- Cylinder of a small brake fluid pump; it also carries the pump's outlet valve seat.
- Heights are in mm from its lower end, which stands on the floor of a 12 mm reamed bore, 24 deep, in an aluminium block. A screwed plug covers its top at 27.
- Plunger: 6 mm diameter, entering from below, 2 mm stroke, 88 strokes a second. Its shoulder reaches 13; a 4.1 mm stem above it reaches 19.5.
- Plunger spring: 5.7 mm outside, its upper end at 19.8.
- Plunger seal at the lower end: O-ring 6 × 1.5 with a 0.8 mm back-up ring.
- Fluid enters from one side at 13, through a 2 mm passage in the block.
- Outlet ball: 3 mm, lifting 0.8 mm; its spring, 2.9 mm outside, stands in the plug.
- 180 bar, DOT 4.
- 112,000 a year, two per unit.

A plunger making 88 strokes a second would wear aluminium, so it gets a hard liner: stainless 420, turned, hardened to 54 HRC, then ground on the outside and in the bore.

The outside is 12.03 mm, a 0.03 mm press fit. At the seal recess, where the wall is thinnest at 1.7 mm, 180 bar gives about 56 MPa (18 × 54.5 / 17.5). The plunger has 0.03 mm clearance as ground; the press fit closes the bore by 0.006 to 0.008 mm, so it runs with about 0.023 mm. An 8.6 mm recess, 2.8 mm deep, opens at the lower end, so O-ring and back-up ring go in without a closed groove; the block's floor holds them.

The bore stops at 19.8 mm, just above the stem, to keep dead volume small. Above it a 2.2 mm hole meets a 4 mm ball room, and their edge is the outlet seat. Only drilled and hardened, that edge can't be relied on to hold 180 bar, so it is lapped with a 3 mm ball after hardening, until the ball bears on an unbroken line. Paste falls through the hole into the plunger bore, so the barrel is washed afterwards; the pump gets a new ball, not the one that lapped the seat.

The inlet is a single 2.2 mm cross hole, so the barrel must go in at the right angle. A small blind hole in the top takes a pin on the press ram for that. The cross hole starts 7 mm from the axis, clear of the barrel. From 6 mm, half the nominal diameter, it would start 0.015 mm under the outside surface and leave a thin skin 0.85 mm wide across its mouth.

CAD program (build123d, mm):

```python
"""Pump barrel."""

import math
from collections import namedtuple
from build123d import *

PRESS = 0.03
GROOVE_W = 2
LIGHT_GROOVE_H, BACK_UP_T = 1.3, 0.8  # light squeeze on the plunger, which a spring returns at speed, and PTFE back-up rings
BALL_SEAT = 2.2
BALL_ROOM = 4
BARREL_D = 12
BARREL_Y = 39
BARREL_TOP = 66
INLET_Y = 52
PLUNGER_D = 6
BARREL_CEILING = 58.8
OUTLET_FLOOR = 61.5
Hole = namedtuple("Hole", "name at along d depth how thread lead", defaults=("drill", None, 0))
POINT = math.tan(math.radians(31))


def revolved(points):
    """A solid of revolution about z through (diameter, z) points, closed along the axis."""
    corners = [(d / 2, 0, z) for d, z in [(0, points[0][1]), *points, (0, points[-1][1])]]
    corners = [p for k, p in enumerate(corners) if p != corners[k - 1]]
    return Solid.revolve(Face(Wire.make_polygon(corners)), 360, Axis.Z)


def drill(holes):
    for h in holes:
        mouth = h.thread[0] if h.thread else h.d
        points = [(mouth + 2 * h.lead, 0), (mouth, h.lead)]
        if h.thread:
            points += [(mouth, h.thread[2]), (h.d, h.thread[2])]
        points += [(h.d, h.depth), (0, h.depth + h.d / 2 * POINT * h.how.startswith("drill"))]
        add(Plane(h.at, z_dir=h.along).location * revolved(points), mode=Mode.SUBTRACT)


def stepped(z, steps, c=0.3):
    """The (diameter, z) outline of a shaft from z upward through (diameter, end) steps, its outer edges chamfered."""
    points = []
    for k, (d, end) in enumerate(steps):
        below, above = steps[k - 1][0] if k else 0, steps[k + 1][0] if k + 1 < len(steps) else 0
        low, high = [rise if rise < c + 0.22 else c for rise in (max(d - below, 0) / 2, max(d - above, 0) / 2)]
        points += [(d - 2 * low, z), (d, z + low), (d, end - high), (d - 2 * high, end)]
        z = end
    return [p for k, p in enumerate(points) if p != points[k - 1]]


def turn(outline, grooves=()):
    """Revolves an outline and sinks (root diameter, middle, width) grooves into it."""
    add(revolved(outline))
    for root, z, width in grooves:
        add(revolved([(60, z - width / 2), (60, z + width / 2)]) - revolved([(root, z - width), (root, z + width)]), mode=Mode.SUBTRACT)


BARREL_L = BARREL_TOP - BARREL_Y
BARREL_OUTLINE = stepped(0, [(BARREL_D + PRESS, BARREL_L)], 0.5)
BARREL_HOLES = [
    Hole("seal recess", (0, 0, 0), (0, 0, 1), PLUNGER_D + 2 * LIGHT_GROOVE_H, GROOVE_W + BACK_UP_T, "flat"),
    Hole("plunger bore", (0, 0, 0), (0, 0, 1), PLUNGER_D + 0.03, BARREL_CEILING - BARREL_Y, "flat"),
    Hole("outlet ball room", (0, 0, BARREL_L), (0, 0, -1), BALL_ROOM, BARREL_TOP - OUTLET_FLOOR),
    Hole("outlet seat", (0, 0, BARREL_L), (0, 0, -1), BALL_SEAT, BARREL_TOP - BARREL_CEILING + 0.5),  # its upper edge is lapped with a 3 mm ball after hardening
    Hole("inlet", (BARREL_D / 2 + 1, 0, INLET_Y - BARREL_Y), (-1, 0, 0), BALL_SEAT, 5),  # starts outside the barrel, so that no skin is left
    Hole("clocking hole", (4, 0, BARREL_L), (0, 0, -1), 1.5, 2),  # the press ram's pin turns the inlet to its passage
]

with BuildPart() as barrel:
    turn(BARREL_OUTLINE)
    drill(BARREL_HOLES)

result = barrel.part
```
